The hinge pin of a crawler's lifting loop; one each side, 120 a year.

- The loop ends in an eye 8.8 mm thick with a 7 mm hole. The eye must swing freely by hand through about 190 degrees, without rattling along the pin.
- The pin fixes to a flat boss on an aluminium housing, in an M5 thread 10.5 mm deep and square to the face.
- The eye runs next to the boss.
- Each pin takes half of a 270 N lift, square to its axis.
- It is fitted and removed from outside with a common hand tool, and must not come loose as the loop swings.
- It lives in sewage and grit, against stainless steel.

A shouldered screw does the whole job: it clamps itself to the boss and leaves the eye free. It is turned from 316 and passivated.

The journal is 6.92 mm in the 7 mm hole and 9 mm long, so the 8.8 mm eye has 0.2 mm of end play. Its shoulder seats on the boss round the M5 thread. A 13.5 mm head, 3.5 mm thick, keeps the eye on. A 1.8 mm slot takes a screwdriver, and threadlocker holds the pin against the swinging eye.

The weakest place is the 3.8 mm undercut behind the thread. If the shoulder gave no support, 135 N at the eye's middle, 6.1 mm from the undercut's far end, would put 153 MPa there. Annealed 316 yields at about 205. The thread is 7.4 mm long and stops short of the hole's bottom, so the shoulder always seats first.

The model, in build123d:

```python
"""Bail pin."""

from functools import cache
from build123d import *

BAIL_X = 63.5
BAIL_BOSS_X = 59
EYE_T = 8.8
PLANES = {"x": Plane.YZ, "y": Plane(origin=(0, 0, 0), x_dir=(1, 0, 0), z_dir=(0, -1, 0)), "z": Plane.XY}


def outline(points):
    """A closed sketch through (u, v) or (u, v, corner radius)."""
    with BuildSketch(mode=Mode.PRIVATE) as sketch:
        with BuildLine():
            Polyline(*[p[:2] for p in points], close=True)
        make_face()
        for u, v, radius in (p for p in points if len(p) == 3 and p[2]):
            fillet(sketch.vertices().sort_by_distance((u, v, 0))[0], radius)
    return sketch.sketch


def rect(u0, u1, v0, v1, r=0):
    return outline([(u0, v0, r), (u1, v0, r), (u1, v1, r), (u0, v1, r)])


def panel(w, h, r=0, at=(0, 0)):
    return rect(at[0] - w / 2, at[0] + w / 2, at[1] - h / 2, at[1] + h / 2, r)


def pad(axis, sketch, lo, hi, mode=Mode.ADD):
    """Extrudes a sketch along an axis; it is drawn in the other two, in the order x, y, z."""
    plane = PLANES[axis].offset(-hi if axis == "y" else lo)
    extrude(plane * sketch, amount=hi - lo, dir=plane.z_dir, mode=mode)


def pocket(axis, sketch, lo, hi):
    pad(axis, sketch, lo, hi, Mode.SUBTRACT)


def section(points):
    """Half section of a round piece through (r, z) or (r, z, chamfer)."""
    corners = []
    for before, p, after in zip([points[-1], *points], points, [*points[1:], points[0]]):
        at = Vector(p[:2])
        corners += [tuple(at + (Vector(q[:2]) - at).normalized() * p[2])[:2] for q in (before, after)] if len(p) == 3 else [p]
    return outline(corners)


def turn(sketch, mode=Mode.ADD):
    revolve(PLANES["y"] * sketch, Axis.Z, mode=mode)


@cache
def make_bail_pin():
    neck = BAIL_X + EYE_T / 2 + 0.1 - BAIL_BOSS_X
    with BuildPart() as pin:
        turn(section([(0, -9), (2.5, -9, 0.6), (2.5, -1.6), (1.9, -1.6), (1.9, 0), (3.46, 0), (3.46, neck), (6.75, neck), (6.75, neck + 3.5, 0.5), (0, neck + 3.5)]))  # M5
        pocket("z", panel(16, 1.8), neck + 2.3, neck + 3.5)
    return pin.part


result = make_bail_pin()
```
